- Front or rear side of a rectangular gimbal ring; both sides use the same piece.
- Datum: the roll axis, through the bar's middle. A bearing block 14 mm high is bolted to its inner face with M3 bolts 10 mm either side of the axis. A 5 mm spacer passes through on the axis, and the bar must retain the block's 10 mm bearing.
- Side bars meet it at the corners, under a horizontal face 8.5 mm above the axis. M3 bolts there, 58 mm either side and 6 mm in from the outer face.
- At the rear, two springs hook in 18 mm either side and 7.5 mm below the axis, each pulling down 15 N.
- Its lower edge, 10 mm below the axis, lands on stops at full roll.
- On landing the pivot carries up to 68 N, of which the springs make 30 N. Four a year.

The bar needs an upright face for the bearing block and a flat one for the corners, which is what an angle gives. I saw 10 × 20 × 1.5 mm aluminium angle to 128 mm and drill it in a jig.

The 20 mm leg hangs down. It reaches from the corner joint to the stops, so its own edge is the stop face. An 8 mm hole on the axis clears the spacer by 1.5 mm all round and is still smaller than the 10 mm bearing, which can't leave its block.

On landing each corner pushes down with 19 N and each spring pulls with 15 N, against the pivot in the middle: 19 × 58 + 15 × 18 = 1.4 N m. Through the 8 mm hole the hanging leg alone has a modulus of 94 mm³, so it sees 15 MPa. The spring eyes are plain 2 mm holes, 2.5 mm from the edge, where the hooks go in easily. The front bar has them too, so that one jig makes both.

CAD program (CadQuery, mm):

```python
"""Ring end bar, drawn upside down: z runs down from its top face, which lies 10 mm above the roll axis, and y runs inward from its outer face."""

import cadquery as cq

TUBE = 10
BLOCK = 10
M3_HOLE = 3.2
RING_ANGLE = (10, 20, 1.5)  # flat leg, hanging leg, wall
BEARING_RELIEF = 8
BLOCK_H = 14
BLOCK_BOLTS = 20
SHORT_SPACER = 6
CORNER_INSET = 6
UPRIGHT_X = 31.5
POST_X = UPRIGHT_X + TUBE
RING_X = POST_X + TUBE / 2 + SHORT_SPACER + BLOCK + RING_ANGLE[2]
RING_TOP = BLOCK_H / 2 + 2 * RING_ANGLE[2]
SERVO_ARM_R = 18
EYE_D = 2
EYE_EDGE = 2.5
ROLL_EYE_Z = RING_TOP - RING_ANGLE[1] + EYE_EDGE
SIDES = (-1, 1)


def angle(section, length, flat=(), standing=()):
    """Angle with its heel on the x axis. flat: (x, y, d) in the leg along +y; standing: (x, z, d) in the leg along +z."""
    width, height, wall = section
    part = (
        cq.Workplane("YZ")
        .polyline([(0, 0), (width, 0), (width, wall), (wall, wall), (wall, height), (0, height)])
        .close()
        .extrude(length / 2, both=True)
    )
    for plane, holes in (("XY", flat), ("XZ", standing)):
        for x, across, d in holes:
            part = part.cut(cq.Workplane(plane).center(x, across).circle(d / 2).extrude(2 * wall, both=True))
    return part


def both(*distances):
    return [way * distance for distance in distances for way in SIDES]


def pivot_holes(down):
    return [(0, down, BEARING_RELIEF), *((x, down, M3_HOLE) for x in both(BLOCK_BOLTS / 2))]


eyes = [(x, RING_TOP - ROLL_EYE_Z, EYE_D) for x in both(SERVO_ARM_R)]

result = angle(RING_ANGLE, 2 * RING_X, [(x, CORNER_INSET, M3_HOLE) for x in both(RING_X - CORNER_INSET)], pivot_holes(RING_TOP) + eyes)
```
